Dross and dust rain on the front end of each truck of a torch cutting machine, where the screws of a rail carriage lie open; this part roofs them over and comes off for service. The truck's sole is a steel plate 120 mm wide and 14.7 mm thick, with M5 threads in both side edges, 25 and 100 mm behind its front end and 7.35 mm above its underside. A plate 123 mm wide closes the front and rises 50 mm above that underside, and a leg stands 135 mm behind the front end. The only load is a hand or a falling offcut, and the yearly need is 24.

A channel turned upside down over the sole covers the top and both sides in one piece. I bend it from 1.5 mm DC01: 120 mm inside, so it sits on the sole's edges, and 123 mm outside, level with the front plate. At 50 mm its roof is as high as that plate, and leaves about 34 mm above the sole for screw heads.

It is 126 mm long. That stops 9 mm short of the leg, which keeps it clear of the leg's weld and lets it lift off without touching paint.

Two 5.5 mm holes in each side meet the threads, and the sides reach down to the sole's underside, so dross can't creep in over the edge. The front is left open, as the plate there closes it. Two bends and a laser-cut blank are all it takes.

CAD program (FreeCAD, mm):

```python
"""Nose cover."""

import FreeCAD as App
import Part
from FreeCAD import Vector

RIGHT = Vector(1, 0, 0)
CLEAR = {3: 3.4, 4: 4.5, 5: 5.5, 6: 6.6, 8: 9, 10: 11}
THIN = 1.5
SOLE_W = 120
SOLE_T = 14.7
NOSE_H = 50
NOSE_L = 126
NOSE_SCREWS = (25, 100)


def rounded_block(half_width, height, radius):
    """Block as long as the nose, with its two long top edges rounded."""
    block = Part.makeBox(2 * half_width, NOSE_L, height, Vector(-half_width, 0, 0))
    edges = [
        e for e in block.Edges
        if abs(e.CenterOfMass.z - height) < 1e-4 and abs(e.CenterOfMass.y - NOSE_L / 2) < 1e-4
    ]
    return block.makeFillet(radius, edges)


x = SOLE_W / 2 + THIN
# Sheet bent at an inside radius of one thickness
outer = rounded_block(x, NOSE_H, 2 * THIN)
inner = rounded_block(x - THIN, NOSE_H - THIN, THIN)
cover = outer.cut(inner)

for y in NOSE_SCREWS:
    cover = cover.cut(Part.makeCylinder(CLEAR[5] / 2, 2 * x, Vector(-x, y, SOLE_T / 2), RIGHT))

result = cover
Part.show(result)
```
